Please design the leg that carries one side of a 103.5 kg spreading drone on the ground. We need 400 a year, two per drone.

Datum: the frame's underside, midway between the two leg sockets of that side. The socket axes cross it 208 mm fore and aft. For each 100 mm down, they run 25.7 mm outboard and 25.7 mm away from the middle. Their bores are 40.2 mm, and grip from 14 to 52 mm along the axis. The sockets are separate parts, bolted to the frame from below, so they can be slid onto the legs first.

The ground is 647 mm below. A level cross brace between both sides ends 118 mm outboard and 536 mm down, midway fore and aft, with an M6 thread in its end.

Worst case is a touchdown on this side alone, 3,050 N upward. The feet should stand at least 450 mm apart fore and aft. Expect mud, fertiliser and stones.

Two sockets, two feet and a brace point can all lie on one bent tube, so I need no welds. The tube is 6061, 40 mm by 2 mm, bent in the softer T4 temper, then aged to T6 and powder coated against fertiliser.

The loop lies in one plane leaning 14.4° outward. Each leg runs straight to a 100 mm radius bend that forms a foot. The tube then rises to a middle arch, whose underside clears the ground by 90 mm and meets the brace. The feet are 483 mm apart.

With 1,525 N on each leg and a 150 mm lever to the socket mouth, 229 N m over 2,161 mm³ gives 106 MPa, brace ignored.

At the arch, the inner wall has a 6.6 mm hole for the bolt. The outer wall has 10 mm, so that a 9.9 mm sleeve can enter and keep the bolt from crushing the tube. This hole must be plugged during coating, as 0.08 mm of powder all round would leave only 9.84 mm. The loop is symmetrical, so one part serves both sides. It takes 1.94 m of tube and weighs 1.25 kg.

The model, in build123d:

```python
"""Landing skid. Drawn flat, hanging in -y from the line between its two sockets."""

import math
from build123d import *

UP = (0, 0, 1)
EAST = (1, 0, 0)
BOTH = (1, -1)
CUT = Mode.SUBTRACT


def sin(angle):
    return math.sin(math.radians(angle))


def cos(angle):
    return math.cos(math.radians(angle))


def tan(angle):
    return math.tan(math.radians(angle))


def at(x, y, z, way=UP):
    """A seat for a screw, pin or hole, its z pointing out of the work."""
    return Location(Plane((x, y, z), z_dir=way))


CLEAR = {3: 3.4, 4: 4.5, 5: 5.5, 6: 6.6, 8: 9}
ARM_Z = 677
BEAM_H = 60
FRAME_LOW = ARM_Z - BEAM_H / 2
LEG_D, LEG_WALL, LEG_R, LEG_SPLAY, LEG_BEND, LEG_ARCH = 40, 2, 294, 20, 100, 25.5
LEG_LEAN = math.degrees(math.atan(tan(LEG_SPLAY) / math.sqrt(2)))
LEG_SPREAD = math.degrees(math.atan(sin(LEG_LEAN)))
SOCKET_D = 47
SOCKET_SEAT = 14
LEG_HALF = LEG_R / math.sqrt(2)
LEG_DROP = (FRAME_LOW - LEG_D / 2) / cos(LEG_LEAN)
LEG_STRAIGHT = (LEG_DROP - LEG_BEND * (1 + sin(LEG_SPREAD))) / cos(LEG_SPREAD)
FOOT_Y = LEG_HALF + LEG_STRAIGHT * sin(LEG_SPREAD) - LEG_BEND * cos(LEG_SPREAD)
LEG_RISE = (FOOT_Y - 2 * LEG_BEND * sin(LEG_ARCH)) / cos(LEG_ARCH)
FOOT_TURN = 90 + LEG_SPREAD + LEG_ARCH
ARCH_DROP = LEG_DROP - 2 * LEG_BEND * (1 - cos(LEG_ARCH)) - LEG_RISE * sin(LEG_ARCH)
BRACE_X, BRACE_Z = LEG_HALF + ARCH_DROP * sin(LEG_LEAN) - LEG_D / 2, FRAME_LOW - ARCH_DROP * cos(LEG_LEAN)
CRUSH_D = 10
LEG = [Location(Plane((s * LEG_HALF, 0, FRAME_LOW), x_dir=(0, s, 0), z_dir=(s * cos(LEG_LEAN), 0, sin(LEG_LEAN)))) for s in BOTH]


def barrel(d, z0, z1, places=((0, 0),), mode=Mode.ADD):
    with Locations(*places), Locations((0, 0, (z0 + z1) / 2)):
        Cylinder(d / 2, abs(z1 - z0), mode=mode)


def drilled(seats, d, depth):
    barrel(d, 0, -depth, seats, CUT)


down = Vector(-sin(LEG_SPREAD), -cos(LEG_SPREAD))
top = Vector(-LEG_HALF, 0)
with BuildPart() as loop:
    with BuildLine() as path:
        run = Line(top + down * SOCKET_SEAT, top + down * LEG_STRAIGHT)
        for turn, length in ((FOOT_TURN, LEG_RISE), (-2 * LEG_ARCH, LEG_RISE), (FOOT_TURN, LEG_STRAIGHT - SOCKET_SEAT)):
            bend = JernArc(run @ 1, run % 1, LEG_BEND, turn)
            run = Line(bend @ 1, bend @ 1 + (bend % 1) * length)
    with BuildSketch(Plane(top + down * SOCKET_SEAT, z_dir=down, x_dir=(down.Y, -down.X, 0.4))):
        Circle(LEG_D / 2)
        Circle(LEG_D / 2 - LEG_WALL, mode=CUT)
    sweep(path=path.wire())
    bolt = [LEG[0].inverse() * at(BRACE_X + LEG_D + 2, 0, BRACE_Z, EAST)]
    drilled(bolt, CLEAR[6], SOCKET_D)
    drilled(bolt, CRUSH_D, LEG_D / 2)

result = loop.part
```
